Three cables climb through a port in a camera's arm. The two thick ones twist at both ends as the camera pans and tilts, so they must be held here and neither twist may pass; the thin one only joins two boards that turn with the arm. Measured from the port's centre line and lower end, the port is 2.5 × 4.0, narrows to 2.36 × 3.86 at 2.0 up, and opens there into a channel 6 wide, from which the piece is fitted after the cables are in place. The cables stand in a row along the long side, two of 1.0 at −0.15 and 0.9 and one of 0.7 at −1.05, and below the port they bend away sideways; 100,000 are needed a year.

It must grip soft cables without cutting them and go round them after threading. Silicone does this, compression-moulded in one piece.

The body is 0.1 larger than the port on every side, so the port squeezes it onto the cables. A head, 4.8 long and 0.7 high, rests on the channel's floor and keeps it from dropping through.

The three holes have the cables' own diameters and lie almost edge to edge, 0.05 apart. One slit, 0.2 wide, runs through all of them and out at one end, so the cables go in from the side.

The holes are only 1.2 long, in the upper part, and the port squeezes only their lowest 0.5; the 0.7 in the head merely guides the cables. Whether 0.5 holds the twist at full pan and tilt must be tried on the first pieces. Below the holes the body opens into a funnel, 1.8 × 3.2 at its mouth, where the cables can bend without a sharp edge.

The model, in build123d:

```python
"""Grommet. Squeezed in the arm's port, it grips the cables, so that neither joint's twist reaches the other; they go in through its slit.

The origin is on the pan axis; the port's centre line stands at x = 12.9, and its lower end at z = 21.
"""

import math
from build123d import *

DRAFT = 2  # on cored faces
SEAM = 0.1  # the body's excess over the port on each side, and half the slit's width
BUNDLE_D = 1.0
LEAD_D = 0.7
CEILING_Z = 20.5
ARM_COVER_R = 0.8
CHANNEL_Z = (23, 28.2)
ARM_PORT, ARM_PORT_X, ARM_PORT_CHAMFER = (2.5, 4), 12.9, 0.5  # from the turntable into the arm
GROMMET_HEAD, GROMMET_MOUTH, GROMMET_Z = 4.8, (1.8, 3.2), (22.5, 23.7)  # the holes run between these heights; the port ends at 23 and squeezes no higher
BUNDLES_AT, TILT_LEAD_AT = [(12.95, -0.15), (12.95, 0.9)], (12.95, -1.05)


def lean(depth, angle=DRAFT):
    return depth * math.tan(math.radians(angle))


def arm_port(z, flare=0, grip=0):
    """The opening from the turntable into the arm at this height; flare widens it toward the pan axis."""
    more = grip - lean(z - CEILING_Z - ARM_PORT_CHAMFER)
    with BuildSketch(Plane.XY.offset(z)) as port:
        with Locations((ARM_PORT_X - flare / 2, 0)):
            RectangleRounded(ARM_PORT[0] + flare + 2 * more, ARM_PORT[1] + 2 * more, ARM_COVER_R + more)
    return port.sketch


(low, high), mouth = GROMMET_Z, CEILING_Z + ARM_PORT_CHAMFER - SEAM
with BuildPart() as grommet:
    loft([arm_port(mouth, grip=SEAM), arm_port(CHANNEL_Z[0], grip=SEAM)], ruled=True)
    with BuildSketch(Plane.XY.offset(CHANNEL_Z[0])):
        with Locations((ARM_PORT_X, 0)):
            RectangleRounded(ARM_PORT[0] + 2 * SEAM, GROMMET_HEAD, ARM_COVER_R / 2)
    extrude(amount=high - CHANNEL_Z[0])
    with BuildSketch(Plane.XY.offset(mouth)):  # a funnel, in which the cables bend
        with Locations((ARM_PORT_X - SEAM, 0)):
            RectangleRounded(*GROMMET_MOUTH, BUNDLE_D / 2)
    extrude(amount=low - mouth, taper=3 * DRAFT, mode=Mode.SUBTRACT)
    with BuildSketch(Plane.XY.offset(mouth)):
        with Locations(*BUNDLES_AT):
            Circle(BUNDLE_D / 2)
        with Locations(TILT_LEAD_AT):
            Circle(LEAD_D / 2)
        with Locations(BUNDLES_AT[-1]):
            Rectangle(2 * SEAM, GROMMET_HEAD, align=(Align.CENTER, Align.MAX))
    extrude(amount=high - mouth, mode=Mode.SUBTRACT)

result = grommet.part
```
